Under each toe of a gliding toy robot run two small free wheels, side by side on one pin. Design the wheel; all four in a robot are to be the same.

The pin is steel, Ø2, fixed across the boot 3.5 above the sole, and the floor is 2 below the sole. A round well of Ø12 surrounds the pin and reaches 9.8 to each side of the boot's middle plane; nothing else keeps the two wheels apart or in place.

The robot weighs up to 450 g, but a child may press 30 N on one wheel. When the robot turns on the spot, its toes slide sideways over the floor, and that should take little force. Hard indoor floors, some lint, no servicing. Volume: 400,000 a year.

Pin and floor set the diameter: 2 × (3.5 + 2) = 11 mm, which leaves 0.5 all round in the well. What is left to choose is the material, and how the wheel keeps its place.

It has to roll on steel without care and slip sideways on the floor. Acetal does both, so the wheel needs neither tyre nor bush, and comes finished from the mould.

The tread is 4 wide with broken edges. A hub of about Ø4.3 runs 5.4 further inward, almost to the middle plane, where it meets its twin with 0.2 between them. The two hubs space the wheels, and the well's ends keep them in, so no washers or clips are needed.

The long bore also keeps the wheel from wobbling much: its draft opens it from Ø2.12 at the outer end to Ø2.32 at the inner, so the wheel can lean 1.3° either way, which is 0.13 mm at the tread. The tread's middle lies 2 mm from the bore's outer end, so 30 N bears on about 6 of its 9.4 mm and peaks at 2 × 30 / (2 × 6) = 5 MPa, which acetal takes. Between hub and rim the wheel is hollowed to a 1.5 web, so that the tread cools evenly and stays round.

The part in FreeCAD (millimetres):

```python
"""Idler wheel. Z runs outward along the pin from the tread's inner face, which lies 5.5 from the boot's middle plane."""

import math
import FreeCAD as App
import Part
from FreeCAD import Vector

CORE_DRAFT = 0.6
PIN_BORE_D = 2.12
IDLER_D = 11
IDLER_W = 4
IDLER_Z = 5.5


def tan(degrees):
    return math.tan(math.radians(degrees))


def hole(at, d, z0, z1):
    """A cored hole, d across at its far end z1 and a little wider at z0."""
    length = abs(z1 - z0)
    return Part.makeCone(d / 2, d / 2 + length * tan(CORE_DRAFT), length, Vector(at[0], at[1], z1), Vector(0, 0, z0 - z1))


def turned(profile):
    """A profile (radius, along) revolved about Z."""
    points = [Vector(radius, 0, along) for radius, along in profile]
    face = Part.Face(Part.makePolygon(points + points[:1]))
    return face.revolve(Vector(0, 0, 0), Vector(0, 0, 1), 360)


r, hub = IDLER_D / 2, IDLER_Z - 0.1
wheel = turned([(0, -hub), (2.1, -hub), (2.2, IDLER_W - 1.5), (r - 1.4, IDLER_W - 1.5), (r - 1.3, 0), (r - 0.3, 0), (r, 0.6), (r - 0.05, IDLER_W - 0.3), (r - 0.35, IDLER_W), (0, IDLER_W)])
wheel = wheel.cut(hole((0, 0), PIN_BORE_D, -hub, IDLER_W))

result = wheel
Part.show(result)
```
